In a pipette controller's air pump, a motor moves a diaphragm through an eccentric and a rod. This part holds motor and diaphragm in line. Origin: the diaphragm's centre, on the joint with the chamber plate above; z up, motor shaft along x.

- Chamber plate: 20 x 22 mm (x, y). Four 1.7 mm thread-forming screws at x, y ±7.5 reach z -3.9.
- Diaphragm rim: 17.2 mm outside, 13.8 inside, 1 mm thick, to be squeezed to 0.75.
- Motor: 24.4 mm body from x 5 forward, axis at z -16.6, 6 mm boss, two M2 screws at y ±8.5 with 4 mm heads behind.
- The 5 mm eccentric, 0.8 mm off the shaft, enters from the motor's side. It runs within x ±2.2.
- Rod force: 2.6 N each way (30 kPa on 88 mm²), 3050 times a minute.
- Housing ribs stand at x ±10.2. Two more back the foot at x 2.9, z -19.6 to -24.6.
- 10,000 a year.

A flat deck for the diaphragm and an upright wall for the motor make one L-shaped ABS moulding, so the distance from shaft to diaphragm is set in one piece.

The deck is 4 mm thick to take 3.9 mm of screw. Its recess, 17.7 mm wide and 0.75 mm deep, squeezes the rim by 25% and then lets plastic meet plastic, so the screws can't overtighten it. The motor's top lies at -16.6 + 12.2 = -4.4 mm, 0.4 mm below the deck.

The wall is about 2 mm thick. The diaphragm's opening interrupts its root, so a 1.5 mm gusset at each side ties it to the deck against the rod's alternating 2.6 N. The gussets end at z -13, above the motor's screw heads.

The motor's boss centres in a 6.1 mm hole. A second circle of 5.3 mm, 0.8 mm to one side, lets the eccentric through after it has been pressed on the shaft.

The model, in build123d:

```python
"""Pump frame."""

from build123d import *

DRAFT = 0.6
GASKET_GAP = 0.75
MOTOR_X = 5
MOTOR_DROP = 16.6
MOTOR_SCREW = 8.5
PUMP_L = 20
PUMP_W = 22
PUMP_SCREW = 7.5
DECK_T = 4
MOUNT_T = 2
CHAMBER_D = 14.4
DIAPHRAGM_D = 17.2
THROW = 0.8
JOURNAL_D = 5
MOTOR_HOLES = [(0, 6.1), (THROW, JOURNAL_D + 0.3), (-MOTOR_SCREW, 2.2), (MOTOR_SCREW, 2.2)]  # the second lets the eccentric through
SMALL_PILOT = 1.35
DOWN = (Align.CENTER, Align.CENTER, Align.MAX)


def pump_plate(z0, z1, hole):
    with BuildPart() as part:
        with BuildSketch(Plane.XY.offset(z0)):
            RectangleRounded(PUMP_L, PUMP_W, 3)
        extrude(amount=z1 - z0, taper=1)
        with GridLocations(2 * PUMP_SCREW, 2 * PUMP_SCREW, 2, 2):
            Cylinder(hole / 2, 20, mode=Mode.SUBTRACT)
    return part.part


foot, back, half = -MOTOR_DROP - 5.5, MOTOR_X - MOUNT_T, PUMP_W / 2 - 0.1
with BuildPart() as frame:
    add(pump_plate(0, -DECK_T, SMALL_PILOT))
    Cone(CHAMBER_D / 2 - 0.1, CHAMBER_D / 2, DECK_T, align=DOWN, mode=Mode.SUBTRACT)
    Cylinder(DIAPHRAGM_D / 2 + 0.25, GASKET_GAP, align=DOWN, mode=Mode.SUBTRACT)
    with BuildSketch(Plane.XZ):
        Polygon((MOTOR_X, -DECK_T), (back - 6.5, -DECK_T), (back - 0.1, -13), (back + 0.06, foot), (MOTOR_X, foot), align=None)
    extrude(amount=half, both=True)
    with BuildSketch(Plane.XY.offset(-DECK_T)):  # hollow between the two gussets
        with Locations((back - 0.15, 0)):
            Rectangle(10, 2 * half - 3, align=(Align.MAX, Align.CENTER))
    extrude(amount=foot + DECK_T, taper=-DRAFT, mode=Mode.SUBTRACT)
    with BuildSketch(Plane.YZ):
        Polygon((-half, -DECK_T), (0.2 - half, foot), (half - 0.2, foot), (half, -DECK_T), (half, 0), (-half, 0), align=None)
        Rectangle(PUMP_W + 2, 2 * DECK_T)
    extrude(amount=PUMP_L, both=True, mode=Mode.INTERSECT)
    with BuildSketch(Plane.YZ.offset(MOTOR_X)):
        for y, d in MOTOR_HOLES:
            with Locations((y, -MOTOR_DROP)):
                Circle(d / 2)
    extrude(amount=-MOUNT_T - 1, mode=Mode.SUBTRACT)

result = frame.part
```
